Cables run up a robot's lower arm in an open channel, 72 mm wide, in a flat machined face, and need protection from sparks, slag and knocks. Taking the channel's centre line and the lowest screws as datum, the face has M5 threads 43 mm to each side at heights of 0, 140 and 280 mm. A 16 mm conduit leaves the channel at both ends and bows outward as the joints turn, so it must not rub on an edge there. Its end clips, at heights of 16 and 264 mm, hold its outside 29 mm below the face. The top pair of screws also clamps a bar, 20 mm wide and 4 mm thick, that crosses the channel and carries gas hoses. Users like to fix light cable clips of their own with M4 screws. The protection comes off for service. 1,500 a year are required.

The face is flat and the cables lie below it, so a flat plate will do, with no bends and no press tool. I laser-cut it from 2 mm DC01 sheet, which stands up to slag and knocks, and powder-coat it.

It measures 102 × 308 mm and so laps 15 mm over the face on each side of the channel. Six 5.5 mm holes match the threads. Each end has a notch, 14 mm deep and widening from 44 to 56 mm, with rounded corners: there the conduit can rise out of the channel without meeting the sheet. The hose bar covers the inner 10 mm of the upper notch, but the conduit passes beneath it: to touch the bar it would have to rise 31 mm within 26 mm of its clip, and even a quarter bend rises only 26 mm there.

Four M4 threads, 18 mm either side of the centre line, take the users' clips. In 2 mm of sheet they have just under three turns, enough for a cable clip and no more. The hose bar therefore goes on the M5 screws, which hold in the arm itself.

The model, in FreeCAD:

```python
"""Arm cover, seen from outside, with y up the arm and z = 0 on the arm's face.

The origin is on the axis of the arm's lower joint: the channel's centre line lies at x = -49, the lowest screws at y = 160.
"""

import math
import FreeCAD as App
import Part
from FreeCAD import Vector

SHEET = 2
CLEAR = {3: 3.4, 4: 4.5, 5: 5.5, 6: 6.6, 8: 9, 10: 11}


def grid(firsts, seconds):
    return [(a, b) for a in firsts for b in seconds]


def outline(corners):
    """A flat face through corners (a, b, radius)."""
    spots, turns = [Vector(a, b, 0) for a, b, r in corners], []
    for k, (here, corner) in enumerate(zip(spots, corners)):
        back = (spots[k - 1] - here).normalize()
        on = (spots[(k + 1) % len(spots)] - here).normalize()
        r, half = corner[2], back.getAngle(on) / 2
        crown = here + (back + on).normalize() * (r / math.sin(half) - r)
        turns.append([here + back * (r / math.tan(half)), crown, here + on * (r / math.tan(half))])
    edges = []
    for turn, following in zip(turns, turns[1:] + turns[:1]):
        edges.append(Part.Arc(*turn).toShape())
        edges.append(Part.LineSegment(turn[-1], following[0]).toShape())
    return Part.Face(Part.Wire(edges))


ARM_TROUGH = -49
ARM_SCREWS = grid((ARM_TROUGH - 43, ARM_TROUGH + 43), (160, 300, 440))


def plate(corners, thickness, holes):
    """A flat piece from its outline and groups of holes (spots, diameter)."""
    flat = outline(corners).extrude(Vector(0, 0, thickness))
    drills = [Part.makeCylinder(d / 2, thickness, Vector(a, b, 0)) for spots, d in holes for a, b in spots]
    return flat.cut(drills)


ARM_COVER_SPARES = grid((ARM_TROUGH - 18, ARM_TROUGH + 18), (195, 412))

x = ARM_TROUGH
side = [(22, 160, 12), (28, 146, 4), (51, 146, 6), (51, 454, 6), (28, 454, 4), (22, 440, 12)]
corners = [(x + a, b, r) for a, b, r in side] + [(x - a, b, r) for a, b, r in side[::-1]]

result = plate(corners, SHEET, [(ARM_SCREWS, CLEAR[5]), (ARM_COVER_SPARES, 4)])
Part.show(result)
```
